Background: a 2.2 kW, four-pole motor on 50 Hz needs the core that carries its three-phase winding.
- Rotor: 109.3 mm across and 80 mm long, level with this core at both ends; air gap 0.35 mm.
- Frame: bore 179.92 mm, slipped over the core while warm, so it grips by 0.08 mm.
- Winding: 36 slots, evenly spaced. Each needs at least 100 mm² for wire, paper liner and wedge. Coils are drawn in from the bore, wire by wire, and must not fall back out.
- Reaction torque of 14.9 N m, in either direction.
- The core is handled and wound before the frame goes on.
- Production is 300 a year.

The field reverses all the time, so the core is built of 0.5 mm M400-50A sheets, stamped and stacked to 80 mm. Welding holds the stack together while it is wound, before any frame supports it. The outside is then ground to 180 mm for the frame's grip.

The bore is 110 mm. I keep the teeth parallel, about 5 mm wide, so that no part of a tooth is a bottleneck for the field. The slots between them widen outward and end in a 3.75 mm radius, which gives about 118 mm² each. Behind them 14.75 mm of solid ring closes the field's path.

Each slot opens to the bore through a 2.6 mm mouth. That lets single wires in, while the lips on both sides hold the wedge and the coil.

The model, in CadQuery:

```python
"""Stator core."""

from math import cos, radians, sin, tan
import cadquery as cq


def polar(r, angle):
    return r * cos(radians(angle)), r * sin(radians(angle))


CORE_L = 80
STATOR_D = 180
STATOR_BORE = 110
SLOTS, SLOT_FROM, SLOT_AT, SLOT_R, SLOT_MOUTH = 36, 56, 71.5, 3.75, 2.6


def slot_section(r, start, centre=SLOT_AT):
    """The room between parallel stator teeth, from start to a round end of radius r."""
    lean = 180 / SLOTS
    u, v = polar(r, 90 + lean)
    half = v - (centre + u - start) * tan(radians(lean))
    return (
        cq.Workplane("XY")
        .moveTo(centre + u, v)
        .lineTo(start, half)
        .lineTo(start, -half)
        .lineTo(centre + u, -v)
        .threePointArc((centre + r, 0), (centre + u, v))
        .close()
    )


mouth = cq.Workplane("XY").center(STATOR_BORE / 2, 0).rect(4, SLOT_MOUTH).extrude(CORE_L)
slot = slot_section(SLOT_R, SLOT_FROM).extrude(CORE_L).union(mouth)
slots = (
    cq.Workplane("XY")
    .polarArray(0, 0, 360, SLOTS)
    .eachpoint(lambda loc: slot.val().moved(loc))
)

core = (
    cq.Workplane("XY")
    .circle(STATOR_D / 2)
    .circle(STATOR_BORE / 2)
    .extrude(CORE_L)
    .cut(slots)
)

result = core
```
